A 54 mm bottle cap hangs from this bracket with its axis 81 mm in front of an instrument's wall, and the full bottle below it weighs 2.5 N and takes 900 N mm to unscrew. Heights are from the cap's top, where two 2.9 mm tapping screws enter 9 mm before and behind its centre and a 1.6 mm tube leaves the middle; directly behind it on the same wall sits a valve, 30 mm wide, up to -4, with an 18 mm rotating flange 20 mm from the wall between -3 and +2.5, a driver from +3.5 upward, and tubes going out sideways at -14. Another 1.6 mm tube rises 44 mm from the wall and 12 mm to the right, the wall has M3 clearance holes 21 mm to either side at -9, reached from behind, and 400 brackets a year must stand splashes of solvent.

The direct way from the wall to the cap leads over the valve, through a gap of 7.5 mm that a turning flange partly fills. A flat plate fits there, so the bracket is laser-cut from 2.5 mm steel, folded and powder-coated. It lies on the cap's top and passes 1 mm under the driver. A 21 mm hole clears the flange by 1.5 mm all round.

Two feet 11 mm wide fold down against the wall, 31 mm apart to pass the valve. Each has a hole for a pressed-in M3 nut, since the screws come from behind. Across those holes the bottle's weight gives 2.5 x 81 / (2 x 6.8 x 2.5² / 6) = 14 MPa, which is little for this steel.

The long sides, 10 mm high in all, are folded down to stiffen the plate and end above the valve's side tubes. The front is rounded like the cap, and two 8 mm holes pass the tubes.

The model, in OpenSCAD:

```openscad
// Bottle bracket, drawn where it sits in the instrument: x to the right, y to the rear, z up.
// The wall's face is at y = 356, the cap's top at z = 336, and the cap's and the valve's axes at x = -94.

$fn = 96;

CLINCH_HOLE = 4.2;
BULKHEAD = 356;
SYRINGE_X = -94;
SYRINGE_Y = 336;
BOTTLE_Y = 275;
SHELF = 336;
BRACKET = 2.5;  // sheet thickness and inner bend radius
BRACKET_SCREWS = [21, 327];  // x either side of the middle, z
CAP_SCREWS = [-9, 9];

half = 32;
top = SHELF + BRACKET;
bend = 2 * BRACKET;  // outer bend radius
corner = 5.5;  // kept free at the rear corners
tab = 11;
eps = 0.01;

function polar(r, angle) = [r * cos(angle), r * sin(angle)];

// Flange bent down from the sheet: outer face on y = 0, top on z = 0, running along +x.
module flange(height, length) {
    rotate([90, 0, 90])
        linear_extrude(length)
            polygon(concat(
                [[-bend - eps, -BRACKET], [-bend - eps, 0]],
                [for (i = [0:24]) polar(bend, 90 - i * 3.75) - [bend, bend]],
                [[0, -height], [-BRACKET, -height]],
                [for (i = [0:24]) polar(BRACKET, i * 3.75) - [bend, bend]]
            ));
}

module drill(x, y, d, depth = 8) {
    translate([x, y, top - depth])
        cylinder(d = d, h = depth + eps);
}

module sheet() {
    translate([0, 0, SHELF])
        linear_extrude(BRACKET) {
            translate([bend - half, BOTTLE_Y])
                square([2 * (half - bend), BULKHEAD - bend - BOTTLE_Y]);
            translate([0, BOTTLE_Y])
                circle(half - bend);
        }
}

module bracket() {
    difference() {
        union() {
            sheet();
            for (s = [0, 1])
                mirror([s, 0, 0]) {
                    translate([half, BULKHEAD - corner, top])
                        rotate(-90)
                            flange(10, BULKHEAD - corner - BOTTLE_Y);
                    translate([half - corner - tab, BULKHEAD, top])
                        flange(17, tab);
                }
        }
        drill(0, SYRINGE_Y, 21);
        drill(0, BOTTLE_Y, 8);
        drill(12, 312, 8);
        for (y = CAP_SCREWS)
            drill(0, BOTTLE_Y + y, 3.4);

        // clinch holes
        for (s = [-1, 1])
            translate([s * BRACKET_SCREWS[0], BULKHEAD + 1, BRACKET_SCREWS[1]])
                rotate([90, 0, 0])
                    cylinder(d = CLINCH_HOLE, h = BRACKET + 2);
    }
}

translate([SYRINGE_X, 0, 0])
    bracket();
```
